Cables leave a robot's body through a flat 3 mm metal hatch, beside a power socket and a pull-out battery key, and all three need a guard against rubbing and knocks. Taking the guard's centre on the hatch's top as datum, a bundle of one 7.2 mm and five 3.5 mm leads rises at x −18, y −12, through the hatch's 17 × 45 mm opening, whose centre is at x −18, y 0; the power socket, 8.2 × 15.6 mm, is at x 0 with M3 threads at y ±13; the key's socket, 11 × 22 mm, is at x 17.5 with threads at y ±16. Both sockets end 2.5 mm above the hatch and the key's bow reaches 24.5 mm; a plate lies 48 mm up, and a laser scanner looks across the gap, so whatever stands there blinds it. Yearly need: 1,500.

The guard is an open box with a floor, injection moulded in ABS. Smooth plastic edges suit the leads, and 1,500 a year pays for a simple mould without slides: everything draws up or down.

Outside it is 58.4 × 54.4 mm at the foot, just enough to enclose both sockets, their screws and the cables, so it shadows the scanner as little as it can. It is 25 mm high, half a millimetre above the key's bow, which shelters the key from a sliding object.

The floor is 2.5 mm thick, level with the mouths of the sockets. The cable opening is 14 × 42 mm with 6 mm corners. The four socket screws also clamp the floor to the hatch, so the duct needs no fixings of its own. The walls are 2.1 mm at the rim and 2.8 mm at the floor, from 1 degree of draft on both faces. The outer rim is rounded at 1.4 mm. Left square, both edges of the cable opening and the inner edge of the rim would chafe the leads. So the opening has a 1 mm radius above and below, and the rim's inner edge one of 0.5 mm. These still draw up or down: the mould's halves meet in the opening, on the 0.5 mm of wall between its two radii.

The model, in CadQuery:

```python
"""Cable duct."""

import cadquery as cq

SIDES = (-1, 1)
CLEAR = {2: 2.4, 3: 3.4, 4: 4.5, 5: 5.5, 6: 6.6}  # ISO 273 clearance holes
BODY_TOP = 221
DUCT_W, DUCT_L, DUCT_TOP = 58, 54, 246
DUCT_FLOOR = 2.5
RISER_X = -18
DUCT_WAY = (14, 42)
OUTLET_X, OUTLET_BODY, OUTLET_SCREWS = 0, (8.2, 15.6), [(0, side * 13) for side in SIDES]  # the 24 V outlet, an XT60 in the duct's floor
ISOLATOR_X, ISOLATOR_BODY, ISOLATOR_SCREWS = 17.5, (11, 22), [(0, side * 16) for side in SIDES]  # the battery's disconnect, an XT90 beside it


def centred(width, height, radius):
    return cq.Sketch().rect(width, height).vertices().fillet(radius)


def pocket(sketch, x, top, depth):
    """A drafted cutter that narrows downwards from its top."""
    plane = cq.Plane(origin=(x, 0, top), xDir=(1, 0, 0), normal=(0, 0, -1))
    return cq.Workplane(plane).placeSketch(sketch).extrude(depth, taper=1)


def moved(points, du, dv=0):
    return [(u + du, v + dv) for u, v in points]


def socket_screws():
    """They go through duct and hatch into the nuts of the outlet and the disconnect."""
    return moved(OUTLET_SCREWS, OUTLET_X) + moved(ISOLATOR_SCREWS, ISOLATOR_X)


height = DUCT_TOP - BODY_TOP
duct = (
    cq.Workplane("XY")
    .placeSketch(centred(DUCT_W + 0.4, DUCT_L + 0.4, 8))
    .extrude(height, taper=1)
    .faces(">Z")
    .edges()
    .fillet(1.4)
)
duct = duct.cut(pocket(centred(DUCT_W - 4.6, DUCT_L - 4.6, 5.5), 0, height, height - DUCT_FLOOR))
rim = duct.faces(">Z").val().innerWires()[0]
duct = duct.newObject(rim.Edges()).fillet(0.5)  # the rim's inner edge, which the leads may touch

duct = duct.cut(pocket(centred(*DUCT_WAY, 6), RISER_X, DUCT_FLOOR, DUCT_FLOOR))
for x, (width, length) in ((OUTLET_X, OUTLET_BODY), (ISOLATOR_X, ISOLATOR_BODY)):
    duct = duct.cut(pocket(centred(width + 0.8, length + 0.8, 1), x, DUCT_FLOOR, DUCT_FLOOR))

# the cable opening's upper and lower edges
duct = (
    duct.edges()
    .filter(
        lambda e: abs(e.Center().x - RISER_X) < DUCT_WAY[0] / 2 + 0.1
        and abs(e.Center().y) < DUCT_WAY[1] / 2 + 0.1
        and abs(e.Center().z - DUCT_FLOOR / 2) > 1
    )
    .fillet(1)
)

duct = duct.cut(cq.Workplane("XY").pushPoints(socket_screws()).circle(CLEAR[3] / 2).extrude(DUCT_FLOOR))

result = duct
```
